- Glowing outline round a robot's chest panel. It also holds the panel.
- Datum: x = 0 at the middle, z from the counter, front −y. The chest surface lies near y = −65 at mid-height.
- Outline, right half, smooth through (x, z): (0, 293.5), (20, 293), (36, 290.5), (46, 282), (51, 267), (53, 245), (53.3, 220), (52, 185), (49, 146), (44.5, 110), (39.5, 84), (33.5, 70.5), (22, 64.3), (0, 63).
- Front shell: opening 0.2 outside the outline. Seats face back at y = −43, with M3 threads at (±55, 276), (±59.5, 235), (±58, 170), (±48.5, 95).
- Panel: 2 thick, flush with the chest, edge 3.4 inside the outline. Its bosses end at y = −49.4, M3 at x = ±25, z = 95 and 235.
- Shoulder deck, behind the guide: its front edge stands at y = −39, from z = 262 to 268, and runs past the outline on both sides.
- Light: an adhesive LED strip, 5 wide, shining sideways out of its edge.
- Load: a hand pushes the panel with 100 N at x = 0, z = 270.
- Even light all round; 50 a year.

The piece must pass light and follow a curved chest, so it is printed in clear blue resin, with its back toward the platform.

A ring 3.2 mm wide runs from y = −47 out to the chest surface. Behind it stands a 1.2 mm skirt. The strip sticks to the skirt's inside, and its LEDs shine straight into the ring's back edge, so light enters all the way round, but for a short gap where the strip's ends meet.

Between the ears the skirt ends at y = −40. If it ran as far back as the ears, to y = −39, it would touch the shoulder deck's front edge, with no gap for the parts' tolerances. This leaves 1 mm there and still 7 mm for the 5 mm strip. The ears themselves miss the deck: the nearest two stand 3 mm above it.

A 2 mm ledge inside the ring supports the panel's whole edge. A push goes through it to eight ears, 4 mm thick, that screw to the front shell: 100 / 8 = 12.5 N each on average. The hand lies near the top, though, and the top two ears may take nearly all of it, up to 50 N each. At 6 mm from screw to skirt that is 300 N mm, on (10 − 3.4) × 4² / 6 = 17.6 mm³ beside the screw hole: 17 MPa, where clear resin bears some 50.

Two bars, 14 × 2.4 mm, cross the opening to take the panel's four screws. The panel's bosses stand on them, so they also bear part of a push. A rib, 2 mm wide and 4.5 mm deep, along each edge stiffens them. If one bar took all 100 N, 50 N at each screw and 25 mm from the ring, its 1250 N mm would put about 32 MPa on the ribs' front edges, which the resin bears.

The model, in CadQuery:

```python
"""Light guide. The strip on its skirt shines into the ring's back edge all round, and the ring carries the light out to the chest."""

import math
import cadquery as cq

WALL = 2.5
CLEAR = {2: 2.4, 2.5: 2.9, 3: 3.4, 4: 4.5}  # ISO 273 clearance holes
BOSS_D = 10
FAR = 120  # runs out of any shell
TORSO_ROWS = [(39.5, 52, 50, 2.6), (44, 57, 53, 2.7), (52, 60.5, 55, 2.8), (66, 64.5, 57, 3), (90, 70.5, 60, 3), (113, 75.5, 62, 3), (140, 80.8, 64, 3), (200, 85, 65, 3),
              (250, 85, 64, 3), (280, 81, 60, 3), (296, 76.5, 55, 3), (307, 70.5, 47, 2.8), (313, 59, 39, 2.6), (317, 44, 33, 2.3), (319, 28, 28, 2)]  # height, half width, half depth, fullness
TORSO_WALL = 2
PANEL_LINE = [(0, 293.5), (20, 293), (36, 290.5), (46, 282), (51, 267), (53, 245), (53.3, 220), (52, 185), (49, 146), (44.5, 110), (39.5, 84), (33.5, 70.5), (22, 64.3), (0, 63)]
GUIDE_W = 3.2  # the blue outline
GUIDE_Y, GUIDE_BAR, GUIDE_T = -43, 14, 2.4  # seat plane and bars of the light guide
GUIDE_EDGE_Y, GUIDE_SKIRT, GUIDE_SKIRT_Y = -47, 1.2, -40  # the edge that the LEDs shine into, the skirt behind it that carries their strip, and the skirt's end, 1 short of the shoulder deck
PANEL_Y = GUIDE_EDGE_Y - GUIDE_T
GUIDE_LEDGE, GUIDE_RIB, GUIDE_EAR_T = 2, (2, 4.5), 4  # the ledge that the panel lies on all round, the rib along each edge of a bar, and the ears
GUIDE_EARS, PANEL_BOSSES = [(55, 276), (59.5, 235), (58, 170), (48.5, 95)], [(25, 235), (25, 95)]


def both(spots):
    """Each spot and its mirror image across x = 0."""
    return [(side * s[0], *s[1:]) for s in spots for side in (1, -1)]


def shifted(spots, by):
    return [(u + by[0], v + by[1]) for u, v in spots]


def span(half, mid=0):
    return mid - half, mid + half


def smooth(rows, count):
    """Rows at even steps, on curves that pass through the given ones and never overshoot them."""
    steps = [math.dist(a[:3], b[:3]) for a, b in zip(rows, rows[1:])]
    rates = [[(v - u) / h for u, v in zip(a, b)] for a, b, h in zip(rows, rows[1:], steps)]
    slopes = [rates[0], *([2 * p * q / (p + q) if p * q > 0 else 0 for p, q in zip(a, b)] for a, b in zip(rates, rates[1:])), rates[-1]]
    out = []
    for i in range(count):
        s, k = i * sum(steps) / (count - 1), 0
        while k < len(steps) - 1 and s > steps[k]:
            s, k = s - steps[k], k + 1
        t, h = s / steps[k], steps[k]
        out.append([(1 + 2 * t) * (1 - t) ** 2 * a + t * (1 - t) ** 2 * h * p + t * t * (3 - 2 * t) * b + t * t * (t - 1) * h * q
                    for a, b, p, q in zip(rows[k], rows[k + 1], slopes[k], slopes[k + 1])])
    return out


def inside(rows, wall):
    """The rows of the room inside a wall. It runs past the first row, and closes before the last."""
    out = []
    for k, (s, a, b, *rest) in enumerate(rows):
        p, q = rows[max(k - 1, 0)], rows[min(k + 1, len(rows) - 1)]
        lean = math.atan2((q[1] + q[2] - p[1] - p[2]) / 2, q[0] - p[0])
        along, across = (wall * math.sin(lean), wall * math.cos(lean)) if lean < 0 else (0, wall / math.cos(lean))
        out.append((s + along - (k == 0), a - across, b - across, *rest))
    return out if wall else rows


def oval(z, a, b, fullness, count=24):
    """A superellipse at height z: fullness 2 is an ellipse, 4 nearly a rounded box."""
    turns = [math.tau * (k / count + 0.25) for k in range(count)]
    reach = [(abs(math.cos(t)) ** fullness + abs(math.sin(t)) ** fullness) ** (-1 / fullness) for t in turns]
    points = [cq.Vector(a * r * math.cos(t), b * r * math.sin(t), z) for t, r in zip(turns, reach)]
    return cq.Wire.assembleEdges([cq.Edge.makeSpline(points, periodic=True, parameters=list(range(count + 1)))])


def outline_points(line, inset=0, count=72):
    """Points at even steps round a symmetric outline, given by its right half from top to bottom."""
    curve = cq.Edge.makeSpline([cq.Vector(*p) for p in line + [(-x, z) for x, z in line[-2:0:-1]]], periodic=True)
    points = [curve.positionAt(k / count) + curve.tangentAt(k / count).cross(cq.Vector(0, 0, inset)) for k in range(count)]
    return [(p.x, p.y) for p in points]


def torso_body(wall=0):
    return cq.Solid.makeLoft([oval(*row) for row in inside(smooth(TORSO_ROWS, 36), wall)])


def across(y):
    """The x z plane at a given y. It extrudes towards -y."""
    return cq.Workplane("XZ", origin=(0, y, 0))


def panel(start, end, *insets):
    """The panel's outline from one y to another. A second inset makes it a ring."""
    sketch = across(start)
    for inset in insets:
        sketch = sketch.spline(outline_points(PANEL_LINE, inset)[::-1], periodic=True, makeWire=True)
    return sketch.extrude(start - end)


ring = panel(GUIDE_EDGE_Y, -FAR, 0, GUIDE_W).intersect(torso_body())
skirt = panel(PANEL_Y, GUIDE_SKIRT_Y, -GUIDE_SKIRT, GUIDE_W / 2)
ears = (
    across(GUIDE_Y)
    .pushPoints(both(shifted(GUIDE_EARS, (-WALL * 2, 0))))
    .slot2D(4 * WALL + BOSS_D, BOSS_D)
    .extrude(-GUIDE_EAR_T)
)
ledge = panel(GUIDE_EDGE_Y, -FAR, GUIDE_W * 3 / 4, GUIDE_W + GUIDE_LEDGE).intersect(torso_body(TORSO_WALL))
bars = (
    across(PANEL_Y)
    .pushPoints([(0, z) for _, z in PANEL_BOSSES])
    .rect(2 * FAR, GUIDE_BAR)
    .extrude(PANEL_Y - GUIDE_EDGE_Y)
    .intersect(panel(PANEL_Y, GUIDE_EDGE_Y, GUIDE_W / 4))
)
ribs = (
    across(PANEL_Y)
    .pushPoints([(0, edge) for _, z in PANEL_BOSSES for edge in span((GUIDE_BAR - GUIDE_RIB[0]) / 2, z)])
    .rect(2 * FAR, GUIDE_RIB[0])
    .extrude(GUIDE_RIB[1])
    .intersect(panel(PANEL_Y, PANEL_Y - GUIDE_RIB[1], GUIDE_W / 2))
)
holes = (
    across(PANEL_Y)
    .pushPoints(both(GUIDE_EARS + PANEL_BOSSES))
    .circle(CLEAR[3] / 2)
    .extrude(PANEL_Y - GUIDE_Y - GUIDE_EAR_T)
)

result = (
    ring.union(skirt)
    .union(ears)
    .cut(panel(GUIDE_EDGE_Y, 0, 0))
    .union(ledge)
    .union(bars)
    .union(ribs)
    .cut(holes)
)
```
